- Screws an oil-pressure dial gauge of 0.66 kg upright into a press, carries it, and leads oil to its coiled tube.
- Datum: stem axis, level with the dial's centre; x right, y up, z forward, in mm.
- Stem: G1/2 B to EN 837-1, 20 long with a 6 x 3 spigot, ending at y -84. Its mouth takes an M4 restrictor, 5 long. An open spanner fits between y -54 and -63.5.
- Tube: 5.5 x 4.9 oval, long axis front to back, brazed 5 deep at (-14, -28.7, -7.5), leaning 30° left and 15° back.
- Case: bears at z -13; M3 screws at (±5.5, -33) with 3 x 1 O-rings. A ring seal, 25.6 across, presses up at y -44.
- Movement: at z 9.4, M3 at (±6.5, -33).
- Dial: at z 13, M2 at (±6.5, -40); nut behind it at (-14.5, -36).
- Loads: 1,000 bar; 50 N m tightening.
- 20,000 a year.

One piece has to be pressure passage, mounting stem and frame. I hot forge it in brass CW617N, because a bar block of 36 x 26 x 57.5 mm would lose more than half its volume as chips. The head has 3° of draft each way; the seats are then machined.

The head leans out to the left so that the tube's seat lies in solid metal. A 3 mm duct runs in line with that seat and meets the 3.3 mm stem bore at y -53, so two straight drillings make the oil way. The seat is 5.6 x 5.0 mm, which leaves 0.05 mm all round for braze.

The spanner takes a 17 mm square on the 21 mm stem; only 6.7 mm of its height is within reach, so that fit is to be tested. At the 18.4 mm thread relief, 50 N m gives 16 × 50,000 / (π × 18.4³) = 41 MPa in shear.

The front is stepped back 3.6 mm for the movement, and also at the left for the nut. Seats 0.8 mm deep squeeze the 1 mm O-rings by 0.2 mm while the case sits metal to metal.

The part in OpenSCAD (millimetres):

```openscad
// Socket. The stem's axis is y; the origin lies on it, level with the dial's centre.

$fn = 96;
eps = 0.01;

RING_SEAT_D = 5.4;
RING_SEAT = 0.8;
THREAD_D = 20.955;
// gauge stem to EN 837-1
END_Y = -84;
FACE_Y = -81;
SPIGOT_D = 6;
STEM_D = 21;
COLLAR_Y = -63.5;
RELIEF_D = 18.4;
RELIEF_W = 1.3;
FLATS = 17;
FLATS_Y = -57;
FLATS_L = 7.4;
BLOCK_W = 27;
BLOCK_H = 26;
BLOCK_TOP = -26.5;
BLOCK_BOTTOM = -44;
BLOCK_R = 2;
FORGE_DRAFT = 3;
// the head leans out to the left for the tube's seat, and is cut back there for the stop nut
HORN = 9;
PAD_X = -10.5;
SCREW_X = 6.5;
DIAL_SCREW_Y = -40;
// screws of movement and case, seat of the movement
MOUNT_Y = -33;
CASE_SCREW_X = 5.5;
LEDGE_Y = -36.8;
LEDGE = 3.6;
M3_DEPTH = 6.5;
M2_DEPTH = 5.5;
M4_DEPTH = 6.5;
TAP_RUNOUT = 1.5;
// oil way
BORE_D = 3.3;
BORE_L = 31;
DUCT_D = 3;
DUCT_L = 28;
RESTRICTOR_D = 4;
TUBE_W = 4.9;
TUBE_H = 5.5;
TUBE_SEAT = 5;
BRAZE_GAP = 0.05;
COIL_R = 32;
COIL_Y = 11;
// the lead leans left and back from the stem's axis, on a tangent to the coil
LEAD_A = 30;
LEAD_DIP = 15;
SEAT_RUN = 29;

FORK = [0, COIL_Y - COIL_R / sin(LEAD_A), 0];  // where the lead's line meets the stem's axis
front = BLOCK_H / 2;

// Puts its children on the tube's seat, z along the lead.
module on_seat() {
    translate(FORK)
        rotate([-90 - LEAD_DIP, 0, LEAD_A])
            translate([0, 0, SEAT_RUN])
                children();
}

// The socket's head, drafted both ways from the stem's axis.
module forged_block(height) {
    side = BLOCK_W / 2;
    bottom = BLOCK_BOTTOM - BLOCK_R - 0.5;
    lean = (HORN + 1) / (BLOCK_TOP - bottom);
    low = bottom + BLOCK_R;
    high = BLOCK_TOP - BLOCK_R;
    left = -side + 1 + BLOCK_R * sqrt(1 + lean * lean);  // line of the left corners' centres, at the bottom
    corners = [
        [left - lean * (low - bottom), low],
        [side - BLOCK_R, low],
        [side - BLOCK_R, high],
        [left - lean * (high - bottom), high]
    ];
    hull()
        for (p = corners, m = [0, 1])
            translate(p)
                mirror([0, 0, m])
                    cylinder(h = height / 2, r1 = BLOCK_R,
                             r2 = BLOCK_R - height / 2 * tan(FORGE_DRAFT));
}

// The four hollows that leave a square on the stem, a corner to the front.
module spanner_flats() {
    for (a = [45:90:315])
        rotate([0, a, 0])
            translate([FLATS / 2, FLATS_Y, 0])
                linear_extrude(height = FLATS, center = true)
                    polygon([[0, -FLATS_L / 2], [4, -FLATS_L / 2 - 1.5],
                             [4, FLATS_L / 2 + 1.5], [0, FLATS_L / 2]]);
}

// The turned stem, from the spigot up.
module stem() {
    crest = THREAD_D / 2;
    root = RELIEF_D / 2;
    rotate([-90, 0, 0])
        rotate_extrude()
            polygon([
                [0, END_Y],
                [SPIGOT_D / 2, END_Y],
                [SPIGOT_D / 2, FACE_Y],
                [root, FACE_Y],
                [crest, FACE_Y + crest - root],
                [crest, COLLAR_Y - RELIEF_W - 0.8],
                [root, COLLAR_Y - RELIEF_W],
                [root, COLLAR_Y],
                [STEM_D / 2, COLLAR_Y + 0.8],
                [STEM_D / 2, BLOCK_BOTTOM + eps],
                [0, BLOCK_BOTTOM + eps]
            ]);
}

// The room of a drilled and tapped hole that goes down from the origin.
module blind_hole(d, depth, thread = 0, thread_depth = 0) {
    rotate_extrude()
        polygon([[0, eps], [0, -depth - 0.3 * d], [d / 2, -depth], [d / 2, eps]]);
    if (thread > 0)
        translate([0, 0, -thread_depth])
            cylinder(h = thread_depth + eps, d = thread);
}

difference() {
    union() {
        difference() {
            forged_block(BLOCK_H);
            translate([-BLOCK_W, BLOCK_BOTTOM - BLOCK_W, -BLOCK_W])
                cube([2 * BLOCK_W, BLOCK_W, 2 * BLOCK_W]);
        }
        stem();
    }

    spanner_flats();

    // seat of the movement, room for the stop nut
    translate([-BLOCK_W, LEDGE_Y, front - LEDGE])
        cube([2 * BLOCK_W, BLOCK_W, LEDGE + eps]);
    translate([PAD_X - 2 * BLOCK_W, BLOCK_BOTTOM - eps, front - LEDGE])
        cube([2 * BLOCK_W, BLOCK_W + eps, LEDGE + eps]);

    // the tube's seat and the duct
    on_seat() {
        translate([-BLOCK_W, -BLOCK_W, 0])
            cube(2 * BLOCK_W);
        translate([0, 0, -TUBE_SEAT])
            linear_extrude(height = TUBE_SEAT + eps)
                hull()
                    for (s = [-1, 1])
                        translate([0, s * (TUBE_H - TUBE_W) / 2])
                            circle(d = TUBE_W + 2 * BRAZE_GAP);
        blind_hole(DUCT_D, DUCT_L);
    }

    // bore and restrictor
    translate([0, END_Y, 0])
        rotate([90, 0, 0])
            blind_hole(BORE_D, BORE_L, RESTRICTOR_D, M4_DEPTH);

    for (s = [-1, 1]) {
        // dial screws
        translate([s * SCREW_X, DIAL_SCREW_Y, front])
            blind_hole(1.6, M2_DEPTH + TAP_RUNOUT, 2, M2_DEPTH);

        // screws of the movement
        translate([s * SCREW_X, MOUNT_Y, front - LEDGE])
            blind_hole(2.5, M3_DEPTH + TAP_RUNOUT, 3, M3_DEPTH);

        // screws of the case, with their ring seats
        translate([s * CASE_SCREW_X, MOUNT_Y, -front]) {
            translate([0, 0, -eps])
                cylinder(h = RING_SEAT + eps, d = RING_SEAT_D);
            rotate([180, 0, 0])
                blind_hole(2.5, M3_DEPTH + TAP_RUNOUT, 3, M3_DEPTH);
        }
    }
}
```
